Two of these pieces, facing each other, wrap the lower end of a 16 mm steel tube (16.12 mm over its paint) that telescopes inside a clothes rack's post. With z = 0 at the tube's end, a 6 mm hole crosses the tube at z = 15; the pair slides in an outer tube of 19 mm bore with a weld bead along its inside, lands on a floor at z = −1.8 when the post is lowered, and must stop against a shoulder with a 16.6 mm opening at z = 68.2 when it is raised. If someone lifts the loaded rack by a rail with its lock undone, each pair takes about 60 N; the rack is used indoors, and 800,000 pieces are needed a year.

Each piece is a half shell, injection moulded in PP, which slides on steel without grease. A peg inside it enters the tube's cross hole, and the outer tube keeps the halves from coming off, so no fastener is needed. The two pegs share the 60 N, which gives 30 / 28.7 mm² = 1 MPa of shear.

The pair is 18.6 mm across, leaving 0.4 mm of play in the bore and a wall of about 1.2 mm over the painted tube. The shell is 70 mm long. Its upper rim meets the shoulder, its 1.8 mm floor lands at the bottom, and the length between guides the tube.

Each half stops 1.5 mm short of the middle plane. The resulting 3 mm gaps clear the weld bead, which must be lined up with one of them. The mould pulls straight along the peg, and a 0.5 mm chamfer leads the cap in.

The part in FreeCAD (millimetres):

```python
"""Guide cap."""

from math import radians, tan
import FreeCAD as App
import Part
from FreeCAD import Vector

NUT_TOP_Z = 868
STROKE = 700
BORE_DRAFT = 0.6
LOWER_D = 20
UPPER_D = 16
LOWER_WALL = 0.5
COAT = 0.06  # powder, a side; the tubes are drawn bare
POST_FLOOR_Z = 8
CASTOR_SEAT_Z = 1
SLEEVE_H = 34
NECK_H = 3  # between the sleeve round the outer tube's top and the lock nut above it
SLEEVE_DEPTH = 31
NUT_H = 36
CAP_PLAY, CAP_GAP, CAP_FLOOR, CAP_VENT_D, CAP_CHAMFER = 0.4, 3, 1.8, 10, 0.5
PEG_D, PEG_L, PEG_GRIP, PEG_Z = 6, 1.2, 0.05, 15  # PEG_Z from the tube's end
CASTOR_H = 49


def slope(angle):
    return tan(radians(angle))


FOOT_Z = CASTOR_H - CASTOR_SEAT_Z
POST_Z = FOOT_Z + POST_FLOOR_Z
NUT_Z = NUT_TOP_Z - NUT_H
BRACE_Z = NUT_Z - NECK_H - SLEEVE_H
LOWER_L = BRACE_Z + SLEEVE_DEPTH - POST_Z
CAP_L = LOWER_L - STROKE  # raised, the cap meets the shoulder at the outer tube's top, and takes up this much of that tube
CAP_D = LOWER_D - 2 * LOWER_WALL - CAP_PLAY


def half_round(r, z0, z1):
    """The +x half of a cylinder, less the gap between the cap's halves; both ends are drafted toward +x."""
    cylinder = Part.makeCylinder(r, 4 * CAP_L, Vector(0, 0, -2 * CAP_L))
    cylinder.rotate(Vector(0, 0, 0), Vector(0, 0, 1), 180)  # keeps the seam out of the +x half
    x0, x1 = CAP_GAP / 2, CAP_GAP / 2 + r
    rise = r * slope(BORE_DRAFT)
    outline = Part.makePolygon([
        Vector(x0, -CAP_D, z0),
        Vector(x1, -CAP_D, z0 + rise),
        Vector(x1, -CAP_D, z1 - rise),
        Vector(x0, -CAP_D, z1),
        Vector(x0, -CAP_D, z0),
    ])
    return Part.Face(outline).extrude(Vector(0, 2 * CAP_D, 0)).common(cylinder)


def cap_room():
    """The tube's bed, and the air vent under it."""
    bed = UPPER_D / 2 + COAT
    return [half_round(bed, CAP_FLOOR - bed * slope(BORE_DRAFT), CAP_L + CAP_FLOOR), half_round(CAP_VENT_D / 2, -CAP_FLOOR, CAP_L)]


def make_guide_cap():
    """One half of the cap that runs in the outer tube. Its rim is the pull-out stop, and the gaps between the halves clear the weld bead.
    z = 0 is its underside, 1.8 mm below the inner tube's end."""
    cap = half_round(CAP_D / 2, 0, CAP_L)
    underside = min(cap.Faces, key=lambda f: f.CenterOfMass.z)
    rim = max(underside.Edges, key=lambda e: e.CenterOfMass.x)
    cap = cap.makeChamfer(CAP_CHAMFER, [rim])
    for room in cap_room():
        cap = cap.cut(room)
    peg = Part.makeCylinder(
        (PEG_D + PEG_GRIP) / 2,
        PEG_L + 0.5,  # ends within the cap's wall
        Vector(UPPER_D / 2 - PEG_L, 0, CAP_FLOOR + PEG_Z),
        Vector(1, 0, 0),
    )
    return cap.fuse(peg).removeSplitter()


result = make_guide_cap()
Part.show(result)
```
